A roller on a crank swings this lever, and the lever swings the spindle of a bone saw. Take the spindle's axis at the lever's mid-height as the datum.

The spindle's seat is ground to 9.04 mm and has a flat 4.1 mm from the axis, facing the roller. The inner rings of two bearings must be held 12 mm apart, at +6 and -6.

The roller is 14 mm across and 7 wide, crowned to 30 mm radius. Its middle is 28 mm from the datum and its axis points at the spindle. It circles with 1.25 mm radius, 16,000 times a minute. Its pin's end comes to 22.9 mm from the datum.

The lever must enter through a window 23 x 12.5 mm and swing in a 24 mm bore. A jam puts 685 N on one arm; running puts about 240 N on each in turn. It lives in grease. 2,000 a year.

The arms need a hard rolling face, while the hub needs to stretch over a press fit and take a thread. Case-hardening steel 16MnCr5 gives both: the arms are hardened to about 60 HRC and ground, and the hub stays soft.

The gap is 14.06 mm. At 2.6 degrees of tilt the crowned roller needs 14.05, so it runs almost without play. The arms reach from 22 to 32 mm and cover the whole roller. Their 2.2 mm root radius ends at 24.2, just before the roller starts.

There each arm is 2.77 mm thick and 8 high. At full swing the crown touches about 1 mm beyond the roller's middle, so the jam bends the arm with 6 x 685 x 4.8 / (8 x 2.77²) = 321 MPa, which is modest for this steel.

The bore is 9.00 mm, about 0.04 tight on the spindle. An M4 set screw on the flat backs up the press fit. Bosses 12 mm across stretch the hub to 12 mm and part the bearing rings.

CAD program (FreeCAD, mm):

```python
"""Fork. Its bosses part the inner rings of the spindle's bearings."""

import FreeCAD as App
import Part
from FreeCAD import Vector

FORK_L = 28
ROLLER = (5, 14, 7)
FORK_H, FORK_HUB, FORK_BOSS, FORK_W, FORK_R = 8, 16, 12, 19.6, 2.2
FORK_GAP, FORK_ROOT, FORK_TIP = ROLLER[1] + 0.06, FORK_L - 6, FORK_L + 4  # the crown takes 0.05 of the play at full swing
FORK_BORE = 9
FORK_TAP = 12
BEARING_W = 6

side = [
    (0, FORK_HUB / 2),
    (FORK_ROOT - 6, FORK_HUB / 2),
    (FORK_ROOT - 1, FORK_W / 2),
    (FORK_ROOT + 3, FORK_W / 2),
    (FORK_TIP, FORK_W / 2 - 1),
    (FORK_TIP, FORK_GAP / 2),
    (FORK_ROOT, FORK_GAP / 2),
]


def upright_edges(shape, x_min, x_max):
    return [
        e for e in shape.Edges
        if e.BoundBox.ZLength > FORK_H / 2 and x_min < e.CenterOfMass.x < x_max
    ]


z = -FORK_H / 2
points = [Vector(x, -y, z) for x, y in side] + [Vector(x, y, z) for x, y in side[::-1]]
hub = Part.Arc(points[-1], Vector(-FORK_HUB / 2, 0, z), points[0]).toShape()
outline = Part.Wire(Part.makePolygon(points).Edges + [hub])
fork = Part.Face(outline).extrude(Vector(0, 0, FORK_H))
fork = fork.makeFillet(FORK_R, upright_edges(fork, FORK_ROOT - 0.01, FORK_ROOT + 0.01))
fork = fork.makeFillet(FORK_R + 2, upright_edges(fork, FORK_ROOT - 6.01, FORK_ROOT - 0.99))

boss = Part.makeCylinder(FORK_BOSS / 2, 2 * BEARING_W, Vector(0, 0, -BEARING_W))
bore = Part.makeCylinder(FORK_BORE / 2, 2 * BEARING_W + 2, Vector(0, 0, -BEARING_W - 1))
fork = fork.fuse(boss).removeSplitter().cut(bore)

# the tapped hole, and its clearance out to the root of the gap
tap = Part.makeCylinder(4 / 2, FORK_TAP, Vector(0, 0, 0), Vector(1, 0, 0))
clearance = Part.makeCylinder(4.2 / 2, FORK_ROOT - FORK_TAP, Vector(FORK_TAP, 0, 0), Vector(1, 0, 0))

result = fork.cut(tap).cut(clearance)
Part.show(result)
```
